Each leg of a telescopic handle needs a carrier for its lower lock pin, at the foot of the middle tube. Datum: that foot, on the tube's axis; x toward the other leg, z up.

The middle tube is 20.6 x 14.6 mm inside, with 3 mm cross holes along y at x −2.8, z 13. It slides in an outer tube of 24.6 x 18.6 mm inside and needs guiding there.

The lock pin is 8 mm across and 12 long behind its shoulder, with a waist of 2.5 mm from 2.6 to 9.6 mm behind the shoulder. It moves along x at z 6, through an 8.3 mm hole in the middle tube, with its shoulder at x 12.2 when locked. Behind it works a spring, 6 mm outside and 5.4 mm long as fitted. To release, a pointed blade, 6 x 3.2 mm, comes down into the waist at x 3.6 until its tip reaches z 7.4, and so draws the pin back by 1.9 mm.

A leg may load the pin with 220 N along the tube. Grit gets in. Two per machine: 12,000 a year.

The piece has to locate a pin, seat a spring, guide a blade and slide, all within about 24 mm. One moulding in PA6-GF30 does this, and it runs on aluminium without grease.

The upper part, 20.5 x 14.5 x 16 mm, plugs into the middle tube. Under it a 2.5 mm shoe, 24.2 x 18.2 mm, guides the foot in the outer tube with 0.2 mm a side.

An 8.25 mm bore along x takes pin and spring; its blind end at x −5.2 gives the spring its 5.4 mm. A slide forms it. The blade enters through an upright hole of 6.2 mm that widens to the top.

A 3 mm spring pin through the tube's cross holes holds the block. Its hole is drilled after moulding. If that pin took all 220 N, the block's two 1.8 mm walls round it would see about 20 MPa.

Slots and small holes core out the thick places, which would otherwise sink and pull the bore out of round.

CAD program (CadQuery, mm):

```python
"""Middle lock block."""

import math
import cadquery as cq

DRAFT = math.tan(math.radians(1.2))
OUTER_TUBE, MIDDLE_TUBE = (27, 21, 1.2, 3.5, 109, 440), (23, 17, 1.2, 2.5, 384, 729)
PIN_D = 8
PIN_LENGTH = 12
PIN_WAIST = (2.6, 9.6)
PIN_RISE = 6
WEDGE_GAP = 1  # a cone's axis ahead of its pin's rear flange
BLOCK_H = 16
DOWEL_D = 3
DOWEL_Z = 13
PIN_SPRING = (0.45, 6, 3, 8.5, 5.4)
ROD_D = 6


def tapered(plane, width, height, radius, length, lean=DRAFT):
    """A rounded bar along the plane's normal, which grows by lean a side for each mm."""
    sections = [
        cq.Sketch()
        .rect(width + 2 * lean * at, height + 2 * lean * at)
        .vertices()
        .fillet(radius + lean * at)
        .moved(cq.Location(cq.Vector(0, 0, at)))
        for at in (0, length)
    ]
    return cq.Workplane(plane).placeSketch(*sections).loft(ruled=True)


def cone(x, y, z0, z1, d0, d1):
    return cq.Solid.makeCone(d0 / 2, d1 / 2, z1 - z0, cq.Vector(x, y, z0))


def rod(at, way, d, length):
    return cq.Solid.makeCylinder(d / 2, length, cq.Vector(*at), way)


X = cq.Vector(1, 0, 0)
Y = cq.Vector(0, 1, 0)
SLIGHT = math.tan(math.radians(0.7))


def inside(tube):
    return tube[0] - 2 * tube[2], tube[1] - 2 * tube[2]


def pin_shoulder(host):
    return inside(host)[0] / 2 - 0.1


def wedge_x(host):
    """Where the cone stands that draws back the pin which locks in that tube."""
    return pin_shoulder(host) - PIN_WAIST[1] + WEDGE_GAP


def dowel_x(host):
    return wedge_x(host) - 6.4


def upward(x, y, z):
    return cq.Plane(origin=(x, y, z), xDir=(1, 0, 0), normal=(0, 0, 1))


def downward(x, y, z):
    return cq.Plane(origin=(x, y, z), xDir=(1, 0, 0), normal=(0, 0, -1))


def pin_bore(host):
    back = pin_shoulder(host) - PIN_LENGTH - PIN_SPRING[4]
    return rod((back, 0, PIN_RISE), X, PIN_D + 0.25, 40)


def lock_block_blank(tube, host):
    """Pinned in the foot of a tube, it slides in its host on the shoe under it."""
    width, depth = inside(tube)
    shoe_width, shoe_depth = inside(host)
    floor, back, front = DOWEL_Z - DOWEL_D / 2 - 0.2, 2.2 - width / 2, wedge_x(host) - ROD_D / 2 - 1.3

    block = (
        tapered(upward(0, 0, 0), width - 0.1, depth - 0.1, 1.5, BLOCK_H, -DRAFT * 0.8)
        .union(tapered(downward(0, 0, 0), shoe_width - 0.4, shoe_depth - 0.4, 2.4, 2.5, -SLIGHT))
        .cut(pin_bore(host))
        .cut(cone(wedge_x(host), 0, PIN_RISE, BLOCK_H + 0.5, ROD_D + 0.2, ROD_D + 0.45))
        .cut(tapered(upward((back + front) / 2, 0, floor), front - back, depth - 4.2, 0.6, 6))
        .cut(tapered(downward(-7.7, 0, BLOCK_H + 0.5), 2.6, 11.5, 1, BLOCK_H + 0.5, -SLIGHT))
    )
    for y in (-4.4, 4.4):
        block = block.cut(cone(7.4, y, floor, BLOCK_H + 1, 2.2, 2.4))
    for y in (-4.6, 4.6):
        block = block.cut(tapered(upward(2.5, y, -3), 14, 2.6, 1, 4.4, -SLIGHT))
    return block


def dowel_hole(tube, host):
    depth = inside(tube)[1]
    return rod((dowel_x(host), depth / 2 + 0.5, DOWEL_Z), -Y, DOWEL_D, depth + 1)


tube = MIDDLE_TUBE
host = OUTER_TUBE

result = lock_block_blank(tube, host).cut(dowel_hole(tube, host))
```
